In a scissor lift, this part carries the push of a ball nut to the sliding feet of two scissors. One per robot, 1,000 a year.

Datum: the screw's axis, midway between the scissors.
- Nut: 28 mm body and a flange with six M5 screws on a 38 mm circle, three to each side: one level with the axis, the others 45° above and below it. Its push is 5.6 kN along the axis.
- Rail blocks: two, 80 to each side, with tops 22 below the axis. Each has four M3 threads, 25 apart across the screw and 20 along it.
- Feet: one at each end, level with the axis. Each is a sleeve with a 14 mm spigot, 11 long, held by an M6 screw. Its seating face is 135.7 out, and the arm's load acts 141 out.
- Both feet must lie in one line, square to the screw.
- Travel is 152 mm.

Half the push, 2.8 kN, leaves at each foot, 141 mm from the nut. That bends the bar with 395 Nm right where the nut's bore weakens it, so the bore sets the section.

I mill the bar from C45 flat, 36 wide along the screw. In the middle 80 mm it is 44 high, which leaves 8 mm of wall above and below the 28 mm bore. The stress there is 395,000 / 3,456 = 114 MPa. Outside that length the top steps down by 8. At that lower height the bore would just break through the top.

The sole is faced first and serves as the datum for the bore, since it sits on the rail blocks. The end seats are drilled and reamed in a jig: 14 mm for the spigot, with an M6 thread behind, so the screw only clamps and the spigot takes the side load. Deep counterbores let M3 x 20 screws reach the blocks. The bar is blackened.

The model, in build123d:

```python
"""Crossbar."""

from math import cos, radians, sin, tan
from build123d import *

X, Y, Z = Vector(1, 0, 0), Vector(0, 1, 0), Vector(0, 0, 1)
BOTH = (-1, 1)  # left and right in y, front and rear in x
LOW = (Align.CENTER, Align.CENTER, Align.MIN)
PITCH = {3: 0.5, 4: 0.7, 5: 0.8, 6: 1.0, 8: 1.25, 12: 1.75}
CLEAR = {3: 3.4, 4: 4.5, 5: 5.5, 6: 6.6, 8: 9.0}
LEAD_IN = 0.5
PIVOT_LEAD_IN = 0.3  # it leaves the pivots a wide shoulder


def pair(x, y):
    return [(x, s * y) for s in BOTH]


def four(x, y):
    return pair(-x, y) + pair(x, y)


def polar(r, degrees):
    return r * cos(radians(degrees)), r * sin(radians(degrees))


BUSH_FLANGE = 1
END_PLAY = 0.3  # between the flange of the arm's bush and the crossbar's end
INNER_X = 137  # inboard face of the inner arms
CHEEK_X = INNER_X - BUSH_FLANGE - END_PLAY  # the crossbar's end, on which a foot sleeve seats
SPIGOT_D = 14
SLEEVE_SPIGOT_L = 11
BEAM_W, CROSSBAR_H, CROSSBAR_STEP, CROSSBAR_MID = 36, 44, 8, 80
RAIL_X = 80
BLOCK_SCREWS = four(12.5, 10)
BLOCK_GRIP = 16.5
NUT_D = 28
NUT_SCREWS = [polar(19, a) for a in (-45, 0, 45, 135, 180, 225)]


def facing(at, z, x=None):
    """The place of a piece whose own z points along z."""
    z = Vector(z)
    return Location(Plane(origin=at, z_dir=z, x_dir=x or (X if abs(z.X) < 1e-6 else Z.cross(z))))


def hole(at, along, d, depth, through=True, **more):
    return dict(at=Vector(at), along=Vector(along), d=d, depth=depth, through=through, **more)


def tapped(at, along, size, depth, through=False):
    """A blind hole is drilled four pitches deeper than its thread."""
    return hole(at, along, round(size - PITCH[size] + 0.01, 1), depth if through else depth + 4 * PITCH[size], through, tap=size, thread=depth)


def reamed(at, along, d, depth, through=True, lead=LEAD_IN):
    return hole(at, along, d, depth, through, ream=True, sink=d + 2 * lead)


def turned(points):
    """The solid that (radius, z) points sweep about z."""
    with BuildPart() as part:
        with BuildSketch(Plane.XZ):
            Polygon(*points, align=None)
        revolve(axis=Axis.Z)
    return part.part


def drill(holes):
    """Cuts the holes into the part that is being built."""
    cutters = []
    for h in holes:
        r = h["d"] / 2
        mouth = h.get("tap", h["d"]) / 2
        side = [(h["sink"] / 2, 0), (mouth, h["sink"] / 2 - mouth)] if "sink" in h else [(mouth, 0)]
        if "counterbore" in h:
            d, depth = h["counterbore"]
            side = [(d / 2, 0), (d / 2, depth), (r, depth)]
        if h["through"]:
            side += [(mouth, h["depth"]), (0, h["depth"])]
        else:
            side += [(mouth, h["thread"]), (r, h["thread"])] if "tap" in h else []
            side += [(r, h["depth"]), (0, h["depth"] + r / tan(radians(59)))]
        cutters.append(facing(h["at"], h["along"]) * turned([(0, 0), *side]))
    add(cutters, mode=Mode.SUBTRACT)


def block(x, y, z0, z1, at=(0, 0), mode=Mode.ADD):
    with Locations((*at, z0)):
        Box(x, y, z1 - z0, align=LOW, mode=mode)


def sleeve_seat(at, along, wall=None):
    """The reamed seat of a foot sleeve, and the thread behind it."""
    return [tapped(at, along, 6, wall or 30, bool(wall)), reamed(at, along, SPIGOT_D, SLEEVE_SPIGOT_L + 1.5, False, PIVOT_LEAD_IN)]


BAR_TOP = CROSSBAR_H / 2
CROSSBAR_BORE = reamed((0, -BEAM_W / 2, 0), Y, NUT_D, BEAM_W)
CROSSBAR_NUT_HOLES = [tapped((x, -BEAM_W / 2, z), Y, 5, 12) for x, z in NUT_SCREWS]
CROSSBAR_BLOCK_HOLES = [
    hole((s * RAIL_X + x, y, BAR_TOP - CROSSBAR_STEP), -Z, CLEAR[3], CROSSBAR_H - CROSSBAR_STEP, counterbore=(6.5, CROSSBAR_H - CROSSBAR_STEP - BLOCK_GRIP)) for s in BOTH for x, y in BLOCK_SCREWS
]
CROSSBAR_END_HOLES = [h for s in BOTH for h in sleeve_seat(X * s * CHEEK_X, X * -s)]

with BuildPart() as bar:
    block(2 * CHEEK_X, BEAM_W, -BAR_TOP, BAR_TOP - CROSSBAR_STEP)
    block(CROSSBAR_MID, BEAM_W, -BAR_TOP, BAR_TOP)
    drill([CROSSBAR_BORE] + CROSSBAR_NUT_HOLES + CROSSBAR_BLOCK_HOLES + CROSSBAR_END_HOLES)

result = bar.part
```
